The signal socket of a motor needs a mount on the encoder cover. The cover has a flat pad, 62 × 26.2 mm clear about its centre, with a window of 34 × 17 mm for the harness.

Round the window an O-ring lies in a groove whose outer edge measures 40.7 × 23.7 mm. Four M3 threads, 6.8 mm deep, sit at the corners of a 51 × 17 mm rectangle. The socket has an M16 × 1 stub, 4.5 mm long, with its own seal, and screws in at the centre.

The joint must keep out coolant splash and earth the socket through metal. It takes the push and pull of plugging by hand. 3,000 a year.

A separate flat plate carries the socket's thread, so I cut its outline by laser from 5052-H32 sheet, then drill it and tap the middle. It is painted outside, with the joint face and threads masked so that the socket is earthed through the pad.

At 60 × 26 mm it stays on the pad and covers the O-ring groove with just over 1 mm to spare on its long sides. The ends reach past the groove to four 3.4 mm holes, so the screws lie outside the seal and need none of their own.

Thickness is set by the socket: 4 mm gives four turns of the M16 × 1 thread and uses nearly all of the stub. It also leaves 6 mm of an M3 × 10 screw in the cover's 6.8 mm threads, so the screws clamp before they bottom. The corners are rounded to 4.5 mm.

CAD program (CadQuery, mm):

```python
"""Feedback plate."""

import cadquery as cq

CLEAR = {3: 3.4, 4: 4.5, 6: 6.6}
PORT_L, PORT_W, PORT_T, PORT_R, PORT_SCREWS, PORT_M = 60, 26, 4, 4.5, (51, 17), 16


def corners(w, h):
    return [(i * w / 2, j * h / 2) for i, j in ((1, 1), (-1, 1), (-1, -1), (1, -1))]


PORT_HOLES = corners(*PORT_SCREWS)

plate = (
    cq.Workplane("XY")
    .box(PORT_L, PORT_W, PORT_T, centered=(True, True, False))
    .edges("|Z")
    .fillet(PORT_R)
    .cut(cq.Workplane("XY").circle(PORT_M / 2).extrude(PORT_T))
    .cut(cq.Workplane("XY").pushPoints(PORT_HOLES).circle(CLEAR[3] / 2).extrude(PORT_T))
)

result = plate
```
